A cart's removable deck is 4 mm steel plate, stiffened from below. Two of these members run lengthwise. Positions are from the deck's middle.

- 20 mm of height between the plate and the frame.
- Crosses five 6 mm ribs of the same height, at 0, ±200 and ±345.
- Rests on frame beams centred at ±200, and on upright tabs 4 mm thick, their top corners rounded by 3 mm, that span 306 to 350 at each end, right under it.
- Carries 2.8 N/mm along its length.
- A light strip begins at 482 from the middle.
- As the deck is lowered, a plug enters a funnel 17 mm before the deck is down. The funnel accepts 6 mm of error, so this part must first guide the deck lengthwise by those tabs.
- 400 a year.

Between the beams the rib bends downward, which stretches its lower edge. I therefore cut the slots for the cross ribs from above, 10 mm deep, and leave the lower half whole.

Taken as simply supported over 400 mm, the load gives 56 N m. At a slot, the lower 10 mm works with about 100 mm of deck plate above it, some 810 mm³ in all, so the stress is 69 MPa. The rib is 6 mm S355.

The guide is part of the same outline. A tooth on each half hangs 32 mm down, just inside the upright tabs. Its face is straight for 12 mm with 2 mm of play, then slopes back by 10 mm. With the deck still 17 mm up, it is already held within 5.7 mm, just inside what the funnel accepts.

At 960 mm long, the rib stops 2 mm short of the light strips. Laser cutting makes slots and teeth in one pass.

The model, in CadQuery:

```python
"""Long rib. Its teeth lead the deck in lengthwise before the mast's plug meets its socket"""

import cadquery as cq

ENDS = (-1, 1)  # front, rear
WELD_GAP = 0.2  # a side, where plates and tubes are set into each other
DECK_L = 980
DECK_EDGE = 24
DECK_T = 4
RIB_T = 6
RIB_H = DECK_EDGE - DECK_T
BEAM_Y, END_RIB_Y = 200, 345  # the frame carries the deck on two cross beams and four risers
CROSS_RIB_Y = (-END_RIB_Y, -BEAM_Y, 0, BEAM_Y, END_RIB_Y)
RIB_SHORT = 10
GUIDE_W, GUIDE_H, GUIDE_LAND, GUIDE_TIP, GUIDE_PLAY = 16, 32, 12, 6, 2  # teeth under the long ribs, which drop between the risers
RISER_Y = (306, 350)  # here the walls rise to the deck's ribs


def make_rib(length, crossings, slot_up, teeth=()):
    """Ribs cross in half laps; the long ribs keep their lower edge, which the load stretches"""
    rib = cq.Workplane("XY").box(length, RIB_H, RIB_T)
    for tooth in teeth:
        rib = rib.union(tooth)
    slots = (
        cq.Workplane("XY")
        .pushPoints([(x, slot_up * RIB_H / 2) for x in crossings])
        .rect(RIB_T + 2 * WELD_GAP, RIB_H)
        .extrude(RIB_T / 2, both=True)
    )
    return rib.cut(slots)


face, low = RISER_Y[0] - GUIDE_PLAY, -RIB_H / 2
tooth = [(face, 0), (face, low - GUIDE_LAND), (face - GUIDE_W + GUIDE_TIP, low - GUIDE_H), (face - GUIDE_W, low - GUIDE_H), (face - GUIDE_W, 0)]
teeth = [
    cq.Workplane("XY")
    .polyline([(e * x, y) for x, y in tooth])
    .close()
    .extrude(RIB_T / 2, both=True)
    .edges("|Z")
    .edges("<Y")
    .fillet(2)
    for e in ENDS
]

result = make_rib(DECK_L - 2 * RIB_SHORT, CROSS_RIB_Y, 1, teeth)
```
